A machine's control box turns by hand on an upright swivel. Cables run through the swivel, so the box may turn only 90° each way. This part is the fixed stop for both directions.

Datum: the swivel's axis and the PVC deck under it.

- The box's underside is 98 mm above the deck. Two tabs hang from it, down to 68 mm.
- At each end of travel, a tab's flat stop face lies 55 mm to the left of the axis, square to that direction. It spans from 45 to 103 mm in front of the axis at one end of travel, and behind it at the other.
- The swivel's nut has a radius of 45 mm and must stay free.
- A hand pushes the box with 50 N, 132 mm from the axis.
- Room on the deck: 170 mm to the left of the axis.
- Indoor air with traces of acid mist. 30 machines a year, one each.

One broad post can serve both directions, because the two tabs arrive on the same side of the axis, one in front and one behind. I make it 110 mm wide, so each end overlaps its tab by 10 mm.

The tab meets it about 50 mm from the axis, so the hand's 50 N becomes 50 x 132 / 50 = 132 N. It acts about 81 mm above the deck. If half the width carries it, a 20 mm plate bends with 132 x 81 x 6 / (55 x 20²) = 2.9 MPa. At 10 mm it would be 11.7 MPa, too much for a PVC weld that is struck again and again.

So the post is a plain block routed from 20 mm PVC plate and welded to the deck. It is 95 mm high, which leaves 3 mm under the box and 27 mm of contact with the tab. Its face stands 10 mm clear of the nut.

CAD program (build123d, mm):

```python
"""Swivel post, drawn lying flat. x runs to the rear, with the swivel's axis at 515; y runs up, with the deck at 710.
The face at z = 20 is the stop face, 55 to the left of the axis."""

from build123d import *

def about(middle, half):
    return middle - half, middle + half


DECK = 710
BOX_Z = (808, 1140)
SWIVEL_Y = 515
SWIVEL_POST_T = 20
SWIVEL_STOP = 55
POST_GAP = 3


def rect(u0, u1, v0, v1, r=0, mode=Mode.ADD):
    with Locations(((u0 + u1) / 2, (v0 + v1) / 2)):
        if r:
            RectangleRounded(u1 - u0, v1 - v0, r, mode=mode)
        else:
            Rectangle(u1 - u0, v1 - v0, mode=mode)


def holes(d, points):
    with Locations(*points):
        Circle(d / 2, mode=Mode.SUBTRACT)


box = (*about(SWIVEL_Y, SWIVEL_STOP), DECK, BOX_Z[0] - POST_GAP)
t = SWIVEL_POST_T
r = 0
drilled = ()

with BuildPart() as p:
    with BuildSketch():
        rect(*box, r)
        for d, points in drilled:
            holes(d, points)
    extrude(amount=t)

result = p.part
```
